- Eight of these hold cable trays behind a gantry's rear beam; 320 a year.
- Beam: upright steel face, 6 mm thick, with two M6 threads 60 mm apart on a level line.
- Tray: 2 mm sheet, 176 mm wide. Its underside is 60 mm below the thread line, and its middle 140 mm out from the beam. It has two 5.5 mm holes 140 mm apart, square to the beam and above the middle of the bracket.
- Tray screws go in from above, because a fitter can't hold a nut underneath.
- Load: about 100 N at the tray's middle, from tray, chain, leads and a share of a junction box.
- Dusty hall.

An angle bent from one strip is enough here. At the bend, 100 N x 140 mm = 14 N m acts on a section 100 wide and 5 thick: 14,000 / (100 x 5² / 6) = 34 MPa. S235 takes that several times over. The 5 mm also gives the tray's M5 screws six turns of thread, so no nuts are needed.

The upright is 80 mm tall, with its holes 65 mm above the lower edge. The bend is rounded at 10 mm outside, so the bracket tries to tip about a line 10 mm up. The 55 mm lever keeps the pull to 14,000 / 55 = 255 N on two screws. That suits threads in a thin tube wall.

The foot reaches 228 mm, to the tray's far edge, so the tray is carried over its full width. The parts are laser-cut, bent once, tapped in a jig and powder coated.

CAD program (FreeCAD, mm):

```python
"""Tray bracket."""

import math

import FreeCAD as App
import Part
from FreeCAD import Vector

CLEAR = {3: 3.4, 4: 4.5, 5: 5.5, 6: 6.6, 8: 9, 10: 11, 12: 13.5, 16: 17.5}
SPAN_Y = 900
TUBE = 150
WIDTH = SPAN_Y + TUBE
BRACKET_T = 5
SHEET_CORNER = 3
X_CHAIN_Y = 665
X_TRAY_W = 176
TRAY_BRACKET_W = 100
TRAY_BRACKET_H = 80
TRAY_BRACKET_BOLTS, TRAY_BRACKET_BOLT, TRAY_BOLTS = 60, 65, 140
UP = Vector(0, 0, 1)
RIGHT = Vector(1, 0, 0)


def row(count, pitch, middle=0):
    return [middle + (i - (count - 1) / 2) * pitch for i in range(count)]


def grid(xs, ys, zs):
    xs, ys, zs = (v if isinstance(v, (list, tuple)) else [v] for v in (xs, ys, zs))
    return [Vector(x, y, z) for x in xs for y in ys for z in zs]


def pair(pitch, middle=0):
    return row(2, pitch, middle)


def drilled(shape, points, way, d, depth):
    """Holes in the face that looks that way."""
    return shape.cut([Part.makeCylinder(d / 2, depth, p, -way) for p in points])


def folded(height, reach, t, width):
    """Sheet of thickness t, up the z axis and out along x, with a square bend at an inside radius of t and round corners."""
    def at(x, z):
        return Vector(x, -width / 2, z)

    def bend(r):
        middle = 2 * t - r * math.sqrt(0.5)
        return at(middle, middle)

    section = Part.Wire([
        Part.makePolygon([at(0, 2 * t), at(0, height), at(t, height), at(t, 2 * t)]).Edges[0],
        Part.LineSegment(at(0, height), at(t, height)).toShape(),
        Part.LineSegment(at(t, height), at(t, 2 * t)).toShape(),
        Part.Arc(at(t, 2 * t), bend(t), at(2 * t, t)).toShape(),
        Part.LineSegment(at(2 * t, t), at(reach, t)).toShape(),
        Part.LineSegment(at(reach, t), at(reach, 0)).toShape(),
        Part.LineSegment(at(reach, 0), at(2 * t, 0)).toShape(),
        Part.Arc(at(2 * t, 0), bend(2 * t), at(0, 2 * t)).toShape(),
    ])
    sheet = Part.Face(section).extrude(Vector(0, width, 0))
    tips = grid(t / 2, pair(width), height) + grid(reach, pair(width), t / 2)
    corners = [min(sheet.Edges, key=lambda e: (e.CenterOfMass - tip).Length) for tip in tips]
    return sheet.makeFillet(SHEET_CORNER, corners)


TRAY_REACH = X_CHAIN_Y - WIDTH / 2


def make_tray_bracket():
    p = folded(TRAY_BRACKET_H, TRAY_REACH + X_TRAY_W / 2, BRACKET_T, TRAY_BRACKET_W)
    p = drilled(p, grid(pair(TRAY_BOLTS, TRAY_REACH), 0, BRACKET_T), UP, 5, BRACKET_T)
    p = drilled(p, grid(BRACKET_T, pair(TRAY_BRACKET_BOLTS), TRAY_BRACKET_BOLT), RIGHT, CLEAR[6], BRACKET_T)
    return p


result = make_tray_bracket()
Part.show(result)
```
